- Holds the upper end of a weighing spring in a dial scale, and sets how many of its coils work.
- Datum: underside of the beam above, on the spring's axis. The beam is 3 mm thick with a 3.2 mm hole there, for an M3 × 6 screw from above.
- Spring: 15.6 mm outside, 1.6 mm wire, coils 4.1 mm apart. Its unused top hook starts 7 mm down and the coils 21 mm down. The grip belongs two coils lower.
- The spring is pushed in from the front at assembly.
- For factory setting the grip must move along the coils by half a turn each way, then stay without slipping.
- Pull: 53 N at full load, 70 N in overload.
- A fixed plate stands 16.3 mm behind the axis.
- Two per scale, 60,000 a year.

To move along a coil spring, the grip should follow its helix like a nut. This one is a fork of 1.5 mm DC01 whose two legs hang either side of the spring. The jaws of one leg sit half a coil pitch, 2.06 mm, lower than the other's.

Each pair of jaws opens 4.5 mm and takes in two passes of wire that measure 5.7 mm free. The 1.2 mm of squeeze stops the spring from turning by itself. Wedge-shaped tips lead in between the coils, and 0.5 mm barbs inside the wire keep it from slipping out.

The legs stand 17 mm apart at the top, clear of the hook. A short tongue carries a drawn collar, tapped M3. Slackening that one screw frees the fork to turn. A progressive die makes blank, collar and bends; zinc plate follows.

CAD program (CadQuery, mm):

```python
"""Calibrator. A fork, screwed under the beam at the bench; its spring is pushed into the jaws from the front. Slackened and turned,
it runs along the coils like a lock nut: half a turn each way sets the span by 3.5%."""

import cadquery as cq

SHEET = 1.5  # every bend has one thickness as its inside radius
M3 = 3
COLLAR_H = 1.3
ZERO_TOP = 127
ZERO_L = 55
YOKE_Z = ZERO_TOP - ZERO_L
SPRING_WIRE = 1.6
SPRING_D = 15.6
WORKING_COILS, IDLE_COILS = 14, 2  # below and above the calibrator's seat; 14 give 1.74 N/mm; the scale's two springs together give 98.3 N over its stroke of 28.3 mm
SPRING_HOLE, SPRING_HOLE_Z, SPRING_DROP = 4, -30, 7
SPRING_LOW = SPRING_HOLE_Z + (SPRING_HOLE - SPRING_WIRE) / 2
SPRING_L = YOKE_Z - SPRING_DROP - SPRING_LOW
FORK_W, FORK_GAP, FORK_BACK, FORK_TONGUE = 24, 17, 11, 6
JAW_H, JAW_TIP, JAW_BARB = 1.8, 3.6, 0.5
PINCH = 1.2  # the jaws squeeze one idle coil by this much, with 29 N: the spring can't turn in them by itself


def rounded(corners):
    """A sketch from corners given as (x, y, radius)."""
    points = [c[:2] for c in corners]
    polygon = cq.Sketch().polygon(points + points[:1])
    for x, y, radius in corners:
        if radius:
            polygon = polygon.reset().vertices(cq.selectors.NearestToPointSelector((x, y, 0))).fillet(radius)
    return polygon.reset()


def mirrored(half):
    """The whole of an outline whose right half is given."""
    return half + [(-x, *rest) for x, *rest in reversed(half) if x]


t, relief, coil_d = SHEET, 2.5 * SHEET, SPRING_D - SPRING_WIRE
pitch = (SPRING_L - 2 * coil_d) / (WORKING_COILS + IDLE_COILS)
outer, inner, root, barb = FORK_W / 2, FORK_GAP / 2, SPRING_D / 2 + 0.2, SPRING_D / 2 - SPRING_WIRE - 0.6


def jaw(face, way):
    """From its back round the wedge-shaped tip to the root of the face that bears on the wire."""
    return [(JAW_TIP + 1, face - way * JAW_H, 0.5), (JAW_TIP, face - way * JAW_H / 2, 0.5), (barb, face + way * JAW_BARB, 0.5),
            (barb + 0.8, face, 0.5), (root, face, 0.5)]


plate = rounded(mirrored([(outer, FORK_BACK, 4), (outer, 1.5 * t, 0), (inner, 1.5 * t, 0), (inner, relief, 1), (FORK_TONGUE, relief, 1),
                          (FORK_TONGUE, -FORK_TONGUE, 4)]))
# The section of a bent strip
strip = rounded([(relief, 0, 0), (-t / 2, 0, 2 * t), (-t / 2, -relief, 0), (t / 2, -relief, 0), (t / 2, -t, t), (relief, -t, 0)])

calibrator = (
    cq.Workplane("XY")
    .placeSketch(plate)
    .extrude(-t)
    .moveTo(0, 0)
    .circle((M3 + t) / 2)
    .extrude(-(t + COLLAR_H))
    .moveTo(0, 0)
    .hole(M3)
)
for side in 1, -1:
    seat = -SPRING_DROP - coil_d - (IDLE_COILS + side / 4) * pitch - SPRING_WIRE / 2
    upper = seat + pitch + SPRING_WIRE - PINCH
    leg = [(outer, -2 * t, 0), (outer, seat - JAW_H, 1.5), *jaw(seat, 1), *jaw(upper, -1)[::-1], (inner, upper + JAW_H, 0.8), (inner, -2 * t, 0)]
    profile = rounded([(side * x, z, radius) for x, z, radius in leg])
    calibrator = calibrator.union(cq.Workplane("XZ").workplane(offset=-t / 2).placeSketch(profile).extrude(t))
    calibrator = calibrator.union(
        cq.Workplane("YZ").workplane(offset=side * inner).placeSketch(strip).extrude(side * (outer - inner))
    )

result = calibrator
```
